The front of a floor scrubber robot's head needs a black panel that wraps round to both sides. Datum: floor under the middle of the drive axle; y rearward, z up.

It stands at z 468 on a white cover 362 wide, front at y −188, front corner radius 106, and meets that cover's upright edges at y 34. A rim closes the top at z 597.5 and reaches forward to y −198. Bosses for 3.5 tapping screws are at (±60, −175) and (±168, −50). A driver must pass down at (±80, −173) and (±167.5, −20).

Behind it a depth camera, its face at y −191.5, z 565, needs a clear view 72 × 14 that opens toward the floor. Two sensor sleeves 17 across sit one above the other, 26 apart, about z 499 in the middle.

A folded handle, 25 thick, runs alongside at x ±208, z 563, then dips 37° ahead of y −45; hands must get round it. Hirers will knock this panel. 1,500 a year.

The panel will be knocked, so I mould it in polycarbonate, 3 mm thick, coloured black. It swells from y −189 at the foot to −198 at the top, to meet the rim, and that lean also frees it from the mould.

An inward flange at the foot carries the four screw holes and four 12 mm holes for the driver. The ends stop 0.6 short of the white cover's edges.

Beside the handle the cheeks are sunk about 3 mm. The step that bounds them runs just above the tube and turns down with it, but with the tube at x ±208 fingers have only some 15 mm between tube and panel. That is 10 too little: thick fingers need about 25, so hands don't get round the tube there. Cheeks sunk 10 deeper would run into the screws at x ±168, so I ask the handle's designer to move the handle and its pivots out 10 mm, the tube to x ±218; that must be settled before this panel is made. Beside the cheeks, at x ±180.5, that leaves 218 − 12.5 − 180.5 = 25 mm, and this panel stays the same.

The camera's opening starts a little larger than its 72 × 14 view and flares outward, to about 6.5 mm below the view but less than 2 above it, because the camera watches the floor. A slide forms it. The two 17 mm sensor holes stand square to the leaning front, off the slide's line, so they are drilled in a jig.

CAD program (FreeCAD, mm):

```python
"""Black band."""

import math

import FreeCAD as App
import Part
from FreeCAD import Vector

WALL = 3
FLANGE_W = 18
SONAR_PITCH = 26
SONAR_HOLE = 17
SONAR_CANS = [(0, SONAR_PITCH / 2), (0, -SONAR_PITCH / 2)]
# a rounded outline at one height: z, half, front, rear, r_front, r_rear
HEAD = ((451, 181, -188, 234, 106, 113), (597, 183, -190, 236, 107, 114))
TRIM_TOP = 468
BAND = ((TRIM_TOP, 182, -189, 236, 104, 112), (597, 184.5, -198, 238, 107, 112))
BAND_END_Y, BAND_SINK, BAND_GAP = 34, 2, 0.6
CREASE = ((-175, TRIM_TOP), (-66, 578), (40, 582))  # y, z: the step that follows the folded handle
CAMERA_W, CAMERA_H, CAMERA_Z = 72, 14, 565
BAND_SONAR_Z = 499
LID_Z = 600
CLEAR = {3.5: 3.9}


def pairs(*points):
    """Each point and its mirror image across the centre line."""
    return [(side * x, y) for x, y in points for side in (1, -1)]


SHELL_SCREWS = pairs((80, -173), (167.5, -20))
BAND_SCREWS = pairs((60, -175), (168, -50))


def tan(degrees):
    return math.tan(math.radians(degrees))


def polar(radius, degrees):
    return radius * math.cos(math.radians(degrees)), radius * math.sin(math.radians(degrees))


def at_height(rows, z):
    a, b = rows
    return tuple(u + (v - u) * (z - a[0]) / (b[0] - a[0]) for u, v in zip(a, b))


def outline(plan):
    z, half, front, rear, r_front, r_rear = plan
    corners = [
        (half - r_front, front + r_front, r_front, -90),
        (half - r_rear, rear - r_rear, r_rear, 0),
        (r_rear - half, rear - r_rear, r_rear, 90),
        (r_front - half, front + r_front, r_front, 180),
    ]
    arcs = [[Vector(x, y, z) + Vector(*polar(r, start + turn), 0) for turn in (0, 45, 90)] for x, y, r, start in corners]
    edges = []
    for a, b in zip(arcs, arcs[1:] + arcs[:1]):
        edges += [Part.Arc(*a).toShape(), Part.makeLine(a[2], b[0])]
    return Part.Wire(edges)


def slab(plan, z0, z1, by=0):
    """The outline, set in by so much, from z0 to z1."""
    _, half, front, rear, r_front, r_rear = plan
    wire = outline((z0, half - by, front + by, rear - by, r_front - by, r_rear - by))
    return Part.Face(wire).extrude(Vector(0, 0, z1 - z0))


def skin(rows, z0, z1, depth=0):
    """The body through the rows from z0 to z1, or what lies so deep under its surface."""
    def under(z):
        here, above = at_height(rows, z), at_height(rows, z + 0.01)
        side, front, rear = (depth * math.hypot(1, (above[k] - here[k]) / 0.01) for k in (1, 2, 3))
        return z, here[1] - side, here[2] + front, here[3] - rear, here[4] - depth, here[5] - depth

    return Part.makeLoft([outline(under(z0)), outline(under(z1))], True, True)


def on_front(rows, z):
    """The point on the front at that height, the way up along the skin and the way out of it."""
    here, above = [Vector(0, at_height(rows, height)[2], height) for height in (z, z + 1)]
    up = (above - here).normalize()
    return here, up, Vector(1, 0, 0).cross(up)


def prism(points, length):
    """A polygon of y, z points drawn out to both sides of the centre line."""
    corners = [Vector(-length, y, z) for y, z in points]
    return Part.Face(Part.makePolygon(corners + corners[:1])).extrude(Vector(2 * length, 0, 0))


def pins(z, points, d, length):
    """Round pins that stand at that height."""
    return [Part.makeCylinder(d / 2, length, Vector(x, y, z)) for x, y in points]


def rounded(body, z, radius):
    """The body with the edges round its foot, at z, rounded."""
    return body.makeFillet(radius, [e for e in body.Edges if abs(e.CenterOfMass.z - z) < 0.01])


def sonar_holes():
    here, up, out = on_front(BAND, BAND_SONAR_Z)
    return [Part.makeCylinder(SONAR_HOLE / 2, WALL + 2, here + out + Vector(x, 0, 0) + up * y, out * -1) for x, y in SONAR_CANS]


def band_room(grow=0):
    """What the black band takes out of the head."""
    return prism([(-300, TRIM_TOP - grow), (BAND_END_Y - grow, TRIM_TOP - grow), (BAND_END_Y + 2 - grow, LID_Z), (-300, LID_Z)], 300)


def band_body(depth, z0, z1, radius=0):
    """The band's raised face, less the sunk cheeks below the crease; the radius rounds its foot."""
    (y0, low), (y1, knee), (y2, high) = CREASE
    line = [
        (y0 - 20 * (y1 - y0) / (knee - low) - 1.4 * depth, low - 20),
        (y1 - 0.4 * depth, knee + depth),
        (y2, high + depth),
        (400, high + depth),
        (400, low - 20),
    ]
    cheek = prism(line, 300)
    bend = Vector(0, *line[1])
    cheek = cheek.makeFillet(45 + depth, [e for e in cheek.Edges if e.CenterOfMass.distanceToPoint(bend) < 0.01])
    face = skin(BAND, z0, z1, depth)
    sunk = skin(HEAD, z0 if radius else z0 - 1, z1 + 1, BAND_SINK + depth)
    if radius:
        face, sunk = rounded(face, z0, radius), rounded(sunk, z0, radius)
    return face.cut(cheek.cut(sunk)).removeSplitter()


def camera_opening(out=3):
    y = at_height(BAND, CAMERA_Z)[2]
    rims = []
    for z, flare, drop in ((-4.5, 0, 0), (1, 4, 4), (out, 4 + out * tan(1) * 2, 4)):
        w, h = CAMERA_W + 2 * flare, CAMERA_H + flare + 2 * drop
        seat = App.Placement(Vector(0, y, CAMERA_Z - drop), App.Rotation(Vector(1, 0, 0), 90))
        rims.append(outline((z, w / 2, -h / 2, h / 2, 3, 3)).transformed(seat.toMatrix()))
    return Part.makeLoft(rims, True, True)


top = BAND[1][0]
band = band_body(0, TRIM_TOP, top)
band = band.cut(band_body(WALL, TRIM_TOP + WALL, top + 1, WALL / 2))
band = band.cut(slab(HEAD[0], TRIM_TOP - 1, TRIM_TOP + WALL + 1, FLANGE_W))
band = band.common(band_room(BAND_GAP))
band = band.cut(camera_opening())
band = band.cut(sonar_holes())
band = band.cut(pins(TRIM_TOP, BAND_SCREWS, CLEAR[3.5], WALL))
band = band.cut(pins(TRIM_TOP, SHELL_SCREWS, 12, WALL))  # for the driver

result = band.removeSplitter()
Part.show(result)
```
